This part does the cutting in a hinged cheese slicer and is replaced by the user without tools. One end hooks over the 6 mm round nose of a hinge leg into a groove 5 mm across and 0.8 mm wide, and must swivel there. The other carries a bought 2.5 mm swage ball, whose centre lies 133.7 mm from the leg's axis. A bought oval sleeve, 3 mm long, is there to close the hooked end; that end has to pass down through a slot 2 mm wide, in which the wire also runs. Working tension is 70 N and rises to about 90 N in a hard cut. It touches food and is washed by hand. Production needs 50,000 a year, and spares must match in length.

A thin wire cuts cleanly but has to stay well below yield. At 0.5 mm the section is 0.196 mm², so 90 N gives about 460 MPa. Hard-drawn stainless spring steel 301, at about 1500 MPa, leaves a wide margin for the bending where the wire leaves its ends. In the 2 mm slot it has 0.75 mm on each side.

The hooked end is a loop of 6.4 mm inside diameter. It slips over the 6 mm nose with 0.4 mm to spare, and drops into the groove when the wire is pulled tight. The loop lies in the plane of the slot, so only the wire's thickness and the sleeve have to pass through.

The loop's sides run in at 40 degrees and meet the sleeve through 2 mm radii, which avoids a sharp kink where the tail joins. The wire is cut from coil and the loop is turned round a pin. The other end stays straight for the ball.

The part in OpenSCAD (millimetres):

```openscad
// Cutting wire.

$fn = 96;

ROD = 6;
SPAN = 141;
FLAT_T = 0.4 * ROD;
GROOVE_D = 5;
HEAD_L = 7;
TAKE_UP = 1.5;  // travel left at working tension; all of it brings a new wire to 80 N, and clamps the handle
FLOOR = 1.5;
SEAT_D = 1.8;
WIRE = 0.5;
LOOP_D = 6.4;  // inside diameter
LOOP_ANGLE = 40;  // slant of its sides
LOOP_BEND = 2;  // radius into the sleeve
STRANDS = 0.55;  // from the wire to its tail
SLEEVE_L = 3;
BALL_D = 2.5;
LOOP_R = (LOOP_D + WIRE) / 2;
LOOP_SIDE = (LOOP_R * cos(LOOP_ANGLE) - STRANDS / 2 - LOOP_BEND * (1 - cos(LOOP_ANGLE))) / sin(LOOP_ANGLE);
LOOP_X = sqrt(pow(LOOP_D - GROOVE_D, 2) - pow(STRANDS, 2)) / 2;
SLEEVE_X = LOOP_X + (LOOP_R + LOOP_BEND) * sin(LOOP_ANGLE) + LOOP_SIDE * cos(LOOP_ANGLE);
BALL_X = SPAN - FLAT_T / 2 - TAKE_UP - HEAD_L + FLOOR + sqrt(pow(BALL_D, 2) - pow(SEAT_D, 2)) / 2;

bend_x = SLEEVE_X - LOOP_BEND * sin(LOOP_ANGLE);
bend_z = LOOP_BEND * (1 - cos(LOOP_ANGLE));
side_x = LOOP_X + LOOP_R * sin(LOOP_ANGLE);
side_z = LOOP_R * cos(LOOP_ANGLE);

eps = 0.2;  // degrees that a bend runs into the straights at its ends

module straight(a, b) {
    d = b - a;
    translate([a[0], a[1], 0])
        rotate([0, 90, atan2(d[1], d[0])])
            cylinder(d = WIRE, h = norm(d));
}

module bend(centre, r, start, angle) {
    translate([centre[0], centre[1], 0])
        rotate([0, 0, start - eps])
            rotate_extrude(angle = angle + 2 * eps)
                translate([r, 0])
                    circle(d = WIRE);
}

module wire() {
    // drawn flat, then stood up in the XZ plane
    rotate([90, 0, 0]) {
        straight([BALL_X + BALL_D / 2, 0], [SLEEVE_X, 0]);
        bend([SLEEVE_X, -LOOP_BEND], LOOP_BEND, 90, LOOP_ANGLE);
        straight([bend_x, -bend_z], [side_x, STRANDS / 2 - side_z]);
        bend([LOOP_X, STRANDS / 2], LOOP_R, 90 - LOOP_ANGLE, 180 + 2 * LOOP_ANGLE);
        straight([side_x, STRANDS / 2 + side_z], [bend_x, STRANDS + bend_z]);
        bend([SLEEVE_X, STRANDS + LOOP_BEND], LOOP_BEND, 270 - LOOP_ANGLE, LOOP_ANGLE);
        straight([SLEEVE_X, STRANDS], [SLEEVE_X + SLEEVE_L, STRANDS]);
    }
}

wire();
```
